Between a delivery robot's base and its tower sits a visible band that closes the tower's underside. Datum: floor, and the robot's middle, with y negative toward the doors.

- Outline 420 x 490 mm, corner radius 75. The band lies between 220 and 250 high; a lidar looks out just below 220.
- Six 4.5 mm holes for hanging it, in a deck whose underside is at 244: (±50, -190), (±160, 70), (±135, 190).
- Cables and four posts pass through an area of x ±174, y -175 to 28. Steel bars cross above it from 236 up.
- Drinks spilt at the doors run into the band. They must not enter that passage, and must leave outside the base's neck, whose front face is at y = -231.6.
- Two speakers at (±120, 110) sound downward through outlets 44 mm long in y and 22 wide.
- Yearly need: 4,000.

The band has to be trim, drip tray and speaker grille at once, so one injection moulding in ABS replaces several pieces. It is an open tray with a 3 mm floor and walls, drafted by 1 degree. An 8 mm radius softens the lower outer edge, with 5 mm inside to keep the wall even.

Around the cable passage stands a rim 2.4 mm thick and 8 mm above the tray's floor. Its top at 231 stays 5 mm under the steel bars. Liquid spilt at the doors stops at the rim, and the first way out that it meets is two slots of 24 x 3 mm at y = -234, just outside the neck.

Five slots of 44 x 3 mm under each speaker let the sound out while keeping a grid of plastic between them. Six bosses rise 21 mm from the tray's floor to the deck and take tapping screws from above, so no screw shows from outside.

The model, in CadQuery:

```python
"""Sill."""

import math
import cadquery as cq

WIDTH, LENGTH, CORNER = 420, 490, 75
SKIN = 3
DRAFT, LONG_DRAFT = 1, 0.6
SILL_Z, SILL_ROUND = (220, 250), 8
BOSS = 8
PILOT = 3.4
THROAT_X, THROAT_Y, UPSTAND = 174, (-175, 28), (2.4, 8)  # cable way from base to tower, rimmed against spills
DRAIN_AT = (58, -234)
SHELF_LEVELS = (244, 520, 876)  # undersides of the three tower decks
SPEAKER_AT = (120, 110)
BOTH = (-1, 1)


def mirrored(at):
    return [(s * at[0], at[1]) for s in BOTH]


SILL_BOSSES = mirrored((50, -190)) + mirrored((160, 70)) + mirrored((135, 190))


def rounds(spots, z, d, length, draft):
    """Cones that start at the spots and run down; a positive draft narrows them along the way."""
    end = d / 2 - length * math.tan(math.radians(draft))
    cone = cq.Solid.makeCone(d / 2, end, length, cq.Vector(0, 0, 0), cq.Vector(0, 0, -1))
    return cq.Workplane("XY", origin=(0, 0, z)).pushPoints(spots).eachpoint(lambda at: cone.moved(at), True)


def plan(inset):
    """The robot's outline from above."""
    return cq.Sketch().rect(WIDTH - 2 * inset, LENGTH - 2 * inset).vertices().fillet(CORNER - inset)


def throat(grow):
    length = THROAT_Y[1] - THROAT_Y[0]
    return cq.Sketch().rect(2 * (THROAT_X + grow), length + 2 * grow).vertices().fillet(12 + grow)


floor = SILL_Z[0] + SKIN
rim = floor + UPSTAND[1]
throat_middle = sum(THROAT_Y) / 2

sill = (
    cq.Workplane("XY", origin=(0, 0, SILL_Z[1]))
    .placeSketch(plan(0))
    .extrude(SILL_Z[0] - SILL_Z[1], taper=DRAFT)
    .faces("<Z")
    .edges()
    .fillet(SILL_ROUND)
)
cavity = (
    cq.Workplane("XY", origin=(0, 0, SILL_Z[1]))
    .placeSketch(plan(SKIN))
    .extrude(floor - SILL_Z[1], taper=DRAFT)
    .faces("<Z")
    .edges()
    .fillet(SILL_ROUND - SKIN)
)
sill = sill.cut(cavity)

upstand = (
    cq.Workplane("XY", origin=(0, throat_middle, floor))
    .placeSketch(throat(UPSTAND[0]))
    .extrude(UPSTAND[1], taper=DRAFT)
)
opening = (
    cq.Workplane("XY", origin=(0, throat_middle, rim))
    .placeSketch(throat(0))
    .extrude(SILL_Z[0] - rim, taper=DRAFT)
)
sill = sill.union(upstand).cut(opening)

# spills leave here, outside the neck
drains = (
    cq.Workplane("XY", origin=(0, 0, SILL_Z[0]))
    .pushPoints(mirrored(DRAIN_AT))
    .slot2D(24, 3)
    .extrude(rim - SILL_Z[0])
)
# sound outlets
outlets = (
    cq.Workplane("XY", origin=(0, 0, SILL_Z[0]))
    .pushPoints([(x + 6 * k, y) for x, y in mirrored(SPEAKER_AT) for k in range(-2, 3)])
    .slot2D(44, 3, 90)
    .extrude(SILL_Z[1] - SILL_Z[0])
)
sill = sill.cut(drains).cut(outlets)

# Screw bosses from their tips to the wall, cored a little into it.
boss_length = SHELF_LEVELS[0] - floor
sill = sill.union(rounds(SILL_BOSSES, SHELF_LEVELS[0], BOSS, boss_length + 0.5, -LONG_DRAFT))
sill = sill.cut(rounds(SILL_BOSSES, SHELF_LEVELS[0], PILOT, boss_length + 1, LONG_DRAFT))

result = sill
```
